A surgical robot's cart has a fixed mast inside a sleeve, and a column that slides up and down in it. This part closes the sleeve's top round the column. Datum: the mast's top face, on the column's axis.

- The column is 140 mm wide and 180 mm deep, with 15 mm corner radii. It slides 500 mm and must not rub.
- The sleeve's rim lies 70 mm below the datum. It is 271 mm wide at its front, 129 mm ahead of the axis, and about 290 mm at its widest. Its back is 203 mm behind the axis.
- The mast offers two M4 threads in its top, 45 mm either side of centre and 133 mm behind the axis.
- The mast stands up inside the part. It is a channel, open to the front, 204 mm wide over all, from 70 mm ahead of the axis to 140 mm behind it. Its side walls lie 78 to 92 mm either side of centre.
- At its lowest, the column's head stays 395 mm above the datum.
- The part goes on from above, before the column's head is fitted.
- It is wiped with disinfectant daily.
- 40 a year, with no money for a mould.

With 40 a year and no mould, I print the cap in PA12 and paint it. The wall is 3 mm.

The body continues the sleeve's outline from 1 mm above the rim and narrows to a shoulder with a 16 mm radius. A hollow collar, 170 × 210 mm, rises from it to 95 mm above the mast. The collar's top lip holds the opening, 143 × 183 mm, which leaves 1.5 mm on each side of the column. A groove 3 mm high and 1 mm deep runs round the foot.

Two 12 mm bosses stand on the mast's top. Their M4 screws go in from above through deep counterbores, so the cap can be lifted without opening the sleeve. Left open, the counterbores would be wells, 7.8 mm wide and 17 mm deep, which hold disinfectant over the screws and can't be wiped. So a plug of 8.4 mm silicone cord, 10 mm long, is pushed into each, flush with the shoulder. A pick draws it out again.

Both screws sit at the back, and the front edge lies about 260 mm ahead of them. Held by their bosses alone, it would come down on the sleeve's rim. The cap weighs about 0.6 kg, centred some 100 mm ahead of the screws, which would put 300 Nmm on each boss. Round its counterbore a boss is a tube, 12/7.8 mm and 14 mm long (836 mm⁴), and in PA12 of 1700 MPa it would tilt by 300 × 14 / (1700 × 836) = 0.003. That alone would lower the edge by 0.8 mm, and the 3 mm top would bend about as much again.

So the cap has two more 12 mm feet, 18 mm long, under the shoulder. They stand on the mast's side walls, 85 mm either side of centre and 25 mm ahead of the axis, so that the cap's weight lies between feet and screws. They stay 9 mm clear of the column. The 1 mm gap at the rim must be checked at the front edge for droop and rattle.

The part in build123d (millimetres):

```python
"""Sleeve cap; z is up from the floor, so the brief's datum, the mast's top, lies at z = 1135; y points to the back."""

import math
from build123d import *

CLEAR = {2: 2.4, 2.5: 2.9, 3: 3.4, 4: 4.5, 5: 5.5, 6: 6.6, 8: 9, 10: 11, 12: 13.5}
RECESS = {2: 4.4, 2.5: 5.2, 3: 6.2, 4: 7.8, 5: 9.5, 6: 11, 8: 14.5, 10: 17.5, 12: 20}
SKIN = 3  # printed covers
COLUMN_W = 140
COLUMN_D = 180
COLUMN_R = 15
MAST_TOP = 1135
SLEEVE_SEAM = 1065
SLEEVE_SPLIT = -70
SLEEVE_BACK = 203
SLEEVE_HALF, SLEEVE_WAIST, SLEEVE_TAPER = 173, 600, 50  # it narrows from the waist to the cap's top
SLEEVE_FRONT, SLEEVE_LEAN = -156, 2  # y of the face at its foot, degrees
CAP_TOP, COLLAR_TOP, CAP_SCREWS = 1156, 1230, ((-45, 45), (133,))
CAP_GROOVE = (12, 3, 1)  # above the seam, width, depth
CAP_FEET = (-85, 85), (-25,)  # on the mast's side walls, ahead of the cap's centre of gravity
ADD = Mode.ADD
CUT = Mode.SUBTRACT
HERE, FLIP = Location(), Rot(180, 0, 0)
BELOW = (Align.CENTER, Align.CENTER, Align.MAX)
FACING = {"+z": HERE, "-z": FLIP, "+x": Rot(0, 90, 0), "-x": Rot(0, -90, 0), "+y": Rot(-90, 0, 0), "-y": Rot(90, 0, 0)}


def spot(x, y, z, facing="+z"):
    return Pos(x, y, z) * FACING[facing]


def grid(xs, ys, z=0, facing="+z"):
    return [spot(x, y, z, facing) for x in xs for y in ys]


def both(v):
    return -v, v


def deeper(spots, depth):
    return [s * Pos(0, 0, -depth) for s in spots]


def mirrored(half):
    """A plan that is symmetric about x = 0, from its right half."""
    return [*half, *((-x, *rest) for x, *rest in reversed(half))]


def outline(corners, inset=0):
    """A sketch through anticlockwise corners (x, y[, radius]), drawn inset further in."""
    points, radii = [], []
    for before, corner, after in zip([corners[-1], *corners], corners, [*corners[1:], corners[0]]):
        p = Vector(corner[:2])
        a, b = (p - Vector(before[:2])).normalized(), (Vector(after[:2]) - p).normalized()
        points.append(p + Vector(-a.Y - b.Y, a.X + b.X) * (inset / (1 + a.dot(b))))
        radii.append(corner[2] - inset * math.copysign(1, a.cross(b).Z) if len(corner) > 2 and corner[2] else 0)
    with BuildSketch() as sketch:
        Polygon(*points, align=None)
        for point, radius in zip(points, radii):
            if radius > 0:
                fillet(sketch.vertices().sort_by_distance(point)[0], radius)
    return sketch.sketch


def oblong(xs, ys, r=0, inset=0):
    (x0, x1), (y0, y1) = sorted(xs), sorted(ys)
    return outline([(x0, y0, r), (x1, y0, r), (x1, y1, r), (x0, y1, r)], inset)


def prism(sketch, z0, z1, mode=ADD, plane=Plane.XY):
    extrude(plane.offset(z0) * sketch, z1 - z0, dir=plane.z_dir, mode=mode)


def block(xs, ys, zs, r=0, mode=ADD, plane=Plane.XY):
    prism(oblong(xs, ys, r), *sorted(zs), mode, plane)


def drilled(spots, d, depth, mode=CUT):
    with Locations(*spots):
        Cylinder(d / 2, depth, align=BELOW, mode=mode)


def bosses(spots, d, depth):
    drilled(spots, d, depth, ADD)


def screw_holes(seats, m, grip, recess=0):
    drilled(seats, CLEAR[m], grip)
    if recess:
        drilled(deeper(seats, -recess), RECESS[m], recess)


def level(part, z, axis=Axis.Z):
    """The outer edges of the faces that lie at z."""
    return [e for f in part.faces().filter_by(axis).filter_by_position(axis, z - 0.01, z + 0.01) for e in f.outer_wire().edges()]


def cover_feet(seats, height):
    bosses(deeper(seats, 4 - height), 12, height)
    screw_holes(seats, 4, 4, 50)


def sleeve_half(z):
    return SLEEVE_HALF - SLEEVE_TAPER * (max(z - SLEEVE_WAIST, 0) / (CAP_TOP - SLEEVE_WAIST)) ** 2.6


def sleeve_face(z):
    return SLEEVE_FRONT + (z - 300) * math.tan(math.radians(SLEEVE_LEAN))


def cap_plan(z, inset):
    return outline(mirrored([(sleeve_half(z) - 6, sleeve_face(z), 22), (sleeve_half(z) + 2, SLEEVE_SPLIT, 200), (sleeve_half(z) - 9.5, SLEEVE_BACK, 28)]), inset)


def cap_body(wall=0):
    low, top = SLEEVE_SEAM + 1 - wall, CAP_TOP - wall
    with BuildPart() as body:
        loft([Pos(0, 0, z) * cap_plan(z, wall) for z in (low, (low + top) / 2, top)])
        fillet(level(body.part, top), 16 - wall)
        prism(oblong(both(COLUMN_W / 2 + 15), both(COLUMN_D / 2 + 15), 14, wall), top - 10, COLLAR_TOP - wall)
    return body.part


above, wide, deep = CAP_GROOVE
groove = SLEEVE_SEAM + above
with BuildPart() as cap:
    add(cap_body())
    block(both(SLEEVE_HALF), (SLEEVE_FRONT, SLEEVE_BACK + 1), (groove, groove + wide), mode=CUT)
    prism(cap_plan(groove, deep), groove, groove + wide)
    add(cap_body(SKIN), mode=CUT)
    prism(oblong(both(COLUMN_W / 2), both(COLUMN_D / 2), COLUMN_R, -1.5), CAP_TOP, COLLAR_TOP, CUT)
    cover_feet(grid(*CAP_SCREWS, MAST_TOP + 4), CAP_TOP - MAST_TOP - 1)  # silicone plugs, which aren't drawn, shut the wells over the screws
    bosses(grid(*CAP_FEET, CAP_TOP - 1), 12, CAP_TOP - MAST_TOP - 1)

result = cap.part
```
